Oil in a robot's forearm gearbox is held by a rubber lip seal for a 100 mm shaft, 10 mm wide, but the forearm is soft cast aluminium, so the lip needs a running surface of its own; 12 a year. The forearm offers a journal 92.06 mm in diameter and 14 mm long that ends at a shoulder, with a bearing ring at its open end; the seal occupies 2 to 12 mm from the shoulder, and its lip runs 8 to 10 mm from it. The forearm turns at up to 250°/s, back and forth, in dust and between −10 and 60 °C, and no oil may creep under the surface.

The lip would wear a groove in aluminium, so I press on a ring of C45, hardened to 54 HRC. It is turned from hollow bar, hardened, then ground in the bore and plunge-ground outside. Plunge grinding leaves no spiral marks that could pump oil past the lip.

The bore is 92.00 mm, 0.06 mm under the journal. Even if the steel took all of that stretch, it would see 0.06 / 92 × 206,000 = 134 MPa, and about 220 MPa at 60 °C, where the aluminium grows more. At −10 °C the aluminium shrinks about 0.03 mm more than the steel, so roughly half the grip remains. Sealant in the joint stops oil creeping underneath.

With 100 mm outside, the wall is 4 mm, stiff enough to stay round in grinding. The ring is 13 mm long: pushed against the shoulder it covers the whole seal and stays 1 mm clear of the bearing ring. Chamfers of 0.5 mm at three corners lead it onto the journal, but at the fourth, the outer corner at the bearing's end, such a chamfer wouldn't protect the lip when the seal goes over it: it would leave the free end 99 mm across, and an unstretched lip for a 100 mm shaft measures about 98 mm. So this corner has a lead-in down to 97 mm, 1.5 mm deep and 2.6 mm long, with its edges rounded to 0.5 mm and polished; the rounding ends 0.27 mm short of the lip's track.

The part in FreeCAD (millimetres):

```python
"""Seal sleeve."""

import math
import FreeCAD as App
import Part
from FreeCAD import Vector

BEARING = {"7016": (80, 125, 22)}
LEAD = -0.5  # lead-in chamfer; at a corner a negative size is a chamfer, a positive one a radius


def outline(corners):
    """A closed wire through corners (u, v) or (u, v, radius or -chamfer)."""
    spans = []
    for before, corner, after in zip(corners[-1:] + corners[:-1], corners, corners[1:] + corners[:1]):
        here, size = Vector(corner[0], 0, corner[1]), corner[2] if len(corner) > 2 else 0
        back = (Vector(before[0], 0, before[1]) - here).normalize()
        on = (Vector(after[0], 0, after[1]) - here).normalize()
        half = back.getAngle(on) / 2
        leg = size / math.tan(half) if size > 0 else -size
        crown = here + (back + on).normalize() * (size / math.sin(half) - size) if size > 0 else None
        spans.append((here + back * leg, crown, here + on * leg))
    edges = []
    for (start, crown, end), following in zip(spans, spans[1:] + spans[:1]):
        if crown is not None:
            edges.append(Part.Arc(start, crown, end).toShape())
        elif (end - start).Length > 1e-6:
            edges.append(Part.LineSegment(start, end).toShape())
        if (following[0] - end).Length > 1e-6:
            edges.append(Part.LineSegment(end, following[0]).toShape())
    return Part.Wire(edges)


def half_section(profile):
    """The wire of a turned profile, whose corners are (diameter, height)."""
    return outline([(c[0] / 2, *c[1:]) for c in profile])


def turned(profile):
    """Revolves a profile about the z axis."""
    return Part.Face(half_section(profile)).revolve(Vector(0, 0, 0), Vector(0, 0, 1), 360)


CASE_NOSE = 334
FRONT_BEARING = 300
NOSE_SEAL = (100, 130, 10)
SEAL_LAND = FRONT_BEARING + BEARING["7016"][2]
SLEEVE_BORE = 92
LIP_LEAD = (97, 2.6, 0.5)  # the polished cone that spreads the seal's lip: diameter at the free end, length, radius of its edges
SEAL_SLEEVE = [(SLEEVE_BORE, SEAL_LAND + 1, LEAD), (LIP_LEAD[0], SEAL_LAND + 1, LIP_LEAD[2]), (NOSE_SEAL[0], SEAL_LAND + 1 + LIP_LEAD[1], LIP_LEAD[2]),
               (NOSE_SEAL[0], CASE_NOSE + 2, LEAD), (SLEEVE_BORE, CASE_NOSE + 2, LEAD)]


def make_seal_sleeve():
    """Hardened and plunge-ground for the seal's lip; it goes on with sealant.
    z runs along the forearm: the journal's shoulder is at z = 336, and the ring's free end at 323."""
    return turned(SEAL_SLEEVE)


result = make_seal_sleeve()
Part.show(result)
```
